Design the shaft of a reaction wheel that turns a satellite. It runs at up to 3740 rpm, both ways, for years. Heights are from the wheel's mounting face, along the axis.

- Bearings: two of 10 × 26 × 8 mm, at 14 to 22 and 34 to 42. They must stay preloaded as the wheel warms.
- Below the lower bearing: a 0.5 mm spring washer and an M8 lock nut. A closing plug reaches up to 2.5.
- Motor magnets: a ring of 26 mm bore, from 46 to 58.
- Flywheel: 3.1 kg, centre of mass near 60. Its 5 mm web rests at 70, with a 12 mm bore and three M4 clearance holes at radius 10.5.
- Launch: 8 g in any direction. Motor torque: 0.14 N m at most.
- Four a year.

I turn it from 303 stainless bar in one piece, so that bearings, magnets and flywheel share one axis, and grind the bearing seats.

The two seats differ on purpose. The upper is 10.004 mm, for a press fit against a 14 mm shoulder. The lower is 9.99 mm, so that its inner ring can slide and the spring washer keeps the pair loaded. Below that bearing, the M8 thread for the nut runs down to 3.5, 1 mm above the plug.

Magnets go on a 25.97 mm seat up to a 30 mm collar. The collar's far face, at 70, carries the flywheel, centred by an 11.98 mm spigot 4 mm tall and held by three M4 threads 11 mm deep.

At launch the flywheel pulls sideways with 3.1 × 8 × 9.81 = 243 N, 22 mm beyond the upper bearing's middle. In a 10 mm shaft that is 5.4 N m / 98 mm³ = 55 MPa.

CAD program (CadQuery, mm):

```python
"""Wheel shaft."""

import cadquery as cq

TIGHT = 0.01  # the lower bearing's seat is so much under the bore, so that the ring slides
WHEEL_TIGHT = 0.004  # the upper bearing's seat is so much over the bore: k5
WHEEL_BEARINGS = (14, 34)
STATOR_Z = 48
FLYWHEEL_Z = 70
FLYWHEEL_SCREWS = (10.5, 3)  # radius, count

low, high = WHEEL_BEARINGS[0], WHEEL_BEARINGS[1] + 8
edge = 0.5
lower_seat = (10 - TIGHT) / 2
upper_seat = (10 + WHEEL_TIGHT) / 2

# Half section (radius, z) of a turned piece, with its square outside corners chamfered.
half = [
    (0, 3.5),
    (4 - edge, 3.5),
    (4, 3.5 + edge),
    (4, low),
    (3.1, low),
    (3.1, low + 2.5),
    (lower_seat - edge, low + 2.5),
    (lower_seat, low + 2.5 + edge),
    (lower_seat, high - 10),
    (upper_seat, high - 10),
    (upper_seat, high),
    (7 - edge, high),
    (7, high + edge),
    (7, STATOR_Z - 2),
    (25.97 / 2 - edge, STATOR_Z - 2),
    (25.97 / 2, STATOR_Z - 2 + edge),
    (25.97 / 2, STATOR_Z + 10),
    (15 - edge, STATOR_Z + 10),
    (15, STATOR_Z + 10 + edge),
    (15, FLYWHEEL_Z - edge),
    (15 - edge, FLYWHEEL_Z),
    (11.98 / 2, FLYWHEEL_Z),
    (11.98 / 2, FLYWHEEL_Z + 4 - edge),
    (11.98 / 2 - edge, FLYWHEEL_Z + 4),
    (0, FLYWHEEL_Z + 4),
]
shaft = cq.Workplane("XZ").polyline(half).close().revolve(360, (0, 0, 0), (0, 1, 0))

screw_radius, screw_count = FLYWHEEL_SCREWS
screw_holes = (
    cq.Workplane("XY", origin=(0, 0, FLYWHEEL_Z - 11))
    .polarArray(screw_radius, 0, 360, screw_count)
    .circle(4 / 2)
    .extrude(11)
)
shaft = shaft.cut(screw_holes)

result = shaft
```
